- Bottom of a water separator in a compressed air dryer. It closes the vessel and carries the drain connection.
- The vessel above is an upright aluminium box, 100 × 80 mm outside and 82 × 62 mm inside.
- In the middle sits an aluminium drain boss, put in from below: spigot 18 mm in diameter and 7 mm long, shoulder 25 mm. The spigot must not stand up into the vessel, or water would stay behind it.
- Load: 14 bar from above, tested at 21 bar. Airtight at the vessel and at the boss.
- Insulation begins 13 mm below the box.
- Cold condensate stands on it all day.
- 1200 a year are needed.

Pressure on a flat plate governs here. The seam runs round the outer edge, so the plate spans 80 mm. With the edges counted as free to tilt, 100 × 80 mm of 10 mm plate sees 0.4 × 1.4 × (80 / 10)² = 36 MPa. The drain hole takes 18.2 mm out of the 100 mm length, which raises the mean over the section to 44 MPa. At the hole's rim the stress about doubles, to 72 MPa. Welded 5052 yields near 90 MPa, so working pressure is covered. In the test at 21 bar the section as a whole, with 66 MPa, still holds, but the rim would see 108 MPa if the boss lent it nothing, and may yield locally. A 6 mm plate would see 122 MPa over the section and 199 MPa at the rim at working pressure.

The plate is laser cut from 5052 and tumbled. It is 100 × 80 mm, flush with the box, and is welded to it all round.

The hole is 18.2 mm, 0.2 mm over the spigot, so the boss drops in and centres itself for welding. The plate is thicker than the spigot is long, so the spigot ends 3 mm below the inner face and cannot dam the water.

The part in FreeCAD (millimetres):

```python
"""Separator floor. Its origin is the middle of its underside, 10 mm below the box."""

import FreeCAD as App
import Part
from FreeCAD import Vector

EDGE_BREAK = 0.5
WELD_PLAY = 0.2
CORE_WIDTH = 100
WET_LAYERS = 5
WET_GAP = 8
COLD_GAP = 5
PARTING = 1
CAP_SHEET = 6
LAYER_PITCH = WET_GAP + COLD_GAP + 2 * PARTING
CORE_DEPTH = (WET_LAYERS - 1) * LAYER_PITCH + WET_GAP + 2 * CAP_SHEET
SUMP_FLOOR = 10
BOSS_SPIGOT = (18, 7)

part = Part.makeBox(CORE_WIDTH, CORE_DEPTH, SUMP_FLOOR, Vector(-CORE_WIDTH / 2, -CORE_DEPTH / 2, 0))
corners = [e for e in part.Edges if e.BoundBox.ZLength > SUMP_FLOOR / 2]
part = part.makeFillet(EDGE_BREAK, corners)
part = part.cut(Part.makeCylinder((BOSS_SPIGOT[0] + WELD_PLAY) / 2, SUMP_FLOOR))

result = part
Part.show(result)
```
